One gearbox in the middle of a bridge drives a pinion at each end. You design the link between the gearbox's coupling and the coupling at one end.

- The facing ends of the two couplings are 414 mm apart.
- Each has a 16 mm clamping bore. It can take up to 25 mm of length, and its hub grips the first 21 mm.
- The angle between the couplings is set only at assembly, once the bridge is square, so it must stay free until then.

It turns at up to 375 rpm both ways. Peak torque is 27 Nm if one side takes everything. Twist must not move the pinion's teeth, at 20 mm radius, by more than 0.1 mm. Indoors, in the open. Yearly need: 120.

Stiffness sets the diameter here, not strength. A 16 mm shaft over 414 mm would twist by 22 mrad at 27 Nm and move the teeth by 0.44 mm. At 25 mm diameter the twist is 3.7 mrad, or 0.07 mm.

The ends are turned down to 15.98 mm for the clamping bores. Each seat is 23.5 mm long, which fills the 21 mm hub and stops short of the coupling's middle. The shoulders, 414 mm apart, meet the couplings' faces and place the shaft endwise. Shear in the seats is 34 MPa at peak.

The seats have no keyway or flat, so the couplings can clamp at any angle. Each end has a 0.5 mm chamfer to start it into its bore.

C45 bright bar is already round at 25 mm, so only the ends are machined. The middle is painted against rust.

The model, in CadQuery:

```python
"""Cross shaft. Its ends are plain: the couplings clamp them at any angle, which brings both pinions into phase with the bridge square."""

import cadquery as cq

LEAD_IN = 0.5
SEAT_D = 15.98
SEAT_L = 23.5
COUPLING_L = 50
CUBE = 86
TWIN_SHOULDER = 3
BEAM_L = 1160
END_T = 20
SHAFT_D = 25
STUB_X = BEAM_L / 2 - END_T
SHAFT_FROM = CUBE / 2 + TWIN_SHOULDER + COUPLING_L
SHAFT_L = STUB_X - COUPLING_L - SHAFT_FROM

seats = (
    cq.Workplane("XY", origin=(0, 0, -SEAT_L))
    .circle(SEAT_D / 2)
    .extrude(SHAFT_L + 2 * SEAT_L)
    .faces("<Z or >Z")
    .edges()
    .chamfer(LEAD_IN)
)

shaft = cq.Workplane("XY").circle(SHAFT_D / 2).extrude(SHAFT_L).union(seats)

result = shaft
```
